A camera drone's payload hangs on four studs, onto which its mounting plate slides by keyholes. Design the stud. Heights are from the underside of the frame plate that carries it.

- Frame plate: 2.5 mm thick, with a 4.5 mm hole. An M4 locknut, 5 mm high, goes on top.
- Payload plate: 2 mm thick, its upper face 20 mm below the datum. Its keyhole has a 9.6 mm entry and a 5.3 mm slot, and it slides 8 mm sideways into place, where a thumb screw through a tab of the plate locks it.
- Between them the stud passes an 11 mm hole in the aircraft's skin, 13.5 mm below the datum.

Payloads are changed often, outdoors, in rain and grit. Allow 50 N downward, all of it on one stud. Quantity: 320 a year, four to each aircraft.

Strength hardly matters here: 50 N on a 5 mm neck is 2.5 MPa. Wear and rust do, because a plate slides on the stud at every change. So it is stainless 303, which turns well and needs no coating that could rub off; it is tumbled and passivated.

The whole stud is turned and parted off in one set-up. Its 10 mm body is 20 mm long and sets the plate's height. It passes the skin with 0.5 mm to spare all round, and its shoulder gives the nut a broad seat to clamp against.

Round all over, the stud would turn with the locknut as soon as the nylon grips. So the body has two flats 8 mm apart, from 14 to 19 mm below the datum, where a spanner reaches them under the skin and the shoulder below stays whole; a driven tool mills them in the same set-up.

The neck is 5 mm across and 2.15 mm long, so the 2 mm plate slides freely with 0.15 mm of play. The 9 mm head below it overlaps the slot by 1.85 mm on each side and still passes the entry. On top, 9 mm of M4 goes through plate and nut and stands 1.5 mm proud, so the nut's nylon is fully engaged.

The model, in build123d:

```python
"""Payload stud."""

from build123d import *

LEAD = 0.5  # lead-in chamfer
SHEET = 2
STUD_D = 10
STUD_L = 20
STUD_NECK_D = 5
STUD_HEAD_D = 9
STUD_THREAD_L = 9
STUD_FLATS_W = 8  # across the spanner flats
STUD_FLATS_Z = (-19, -14)  # under the skin, clear of the shoulder


def chamfered(profile):
    """The points (diameter, z) of a turned profile; a third number chamfers that corner."""
    corners, points = [Vector(p[0] / 2, p[1]) for p in profile], []
    for k, p in enumerate(profile):
        near = (corners[k - 1], corners[(k + 1) % len(corners)]) if len(p) > 2 else ()
        points += [corners[k] + (other - corners[k]).normalized() * p[2] for other in near] or [corners[k]]
    return [(2 * p.X, p.Y) for p in points]


def section(outside, inside=None, plane=Plane.XZ):
    """Half the section of a turned piece. Both profiles run toward +Z."""
    inside = inside or [(0, outside[0][1]), (0, outside[-1][1])]
    with BuildSketch(plane) as sketch:
        Polygon(*((d / 2, z) for d, z in chamfered([*outside, *inside[::-1]])), align=None)
    return sketch.sketch


STUD_NECK_Z = (-STUD_L - SHEET - 0.15, -STUD_L)
STUD_OUTSIDE = [
    (STUD_HEAD_D, STUD_NECK_Z[0] - 2, LEAD), (STUD_HEAD_D, STUD_NECK_Z[0]), (STUD_NECK_D, STUD_NECK_Z[0]), (STUD_NECK_D, -STUD_L),
    (STUD_D, -STUD_L), (STUD_D, 0, 0.3), (4, 0), (4, STUD_THREAD_L, LEAD),
]

with BuildPart() as stud:
    revolve(section(STUD_OUTSIDE), Axis.Z)
    with Locations(*((0, side * (STUD_FLATS_W + STUD_D) / 2, sum(STUD_FLATS_Z) / 2) for side in (1, -1))):  # flats, to hold it against the locknut
        Box(2 * STUD_D, STUD_D, STUD_FLATS_Z[1] - STUD_FLATS_Z[0], mode=Mode.SUBTRACT)

result = stud.part
```
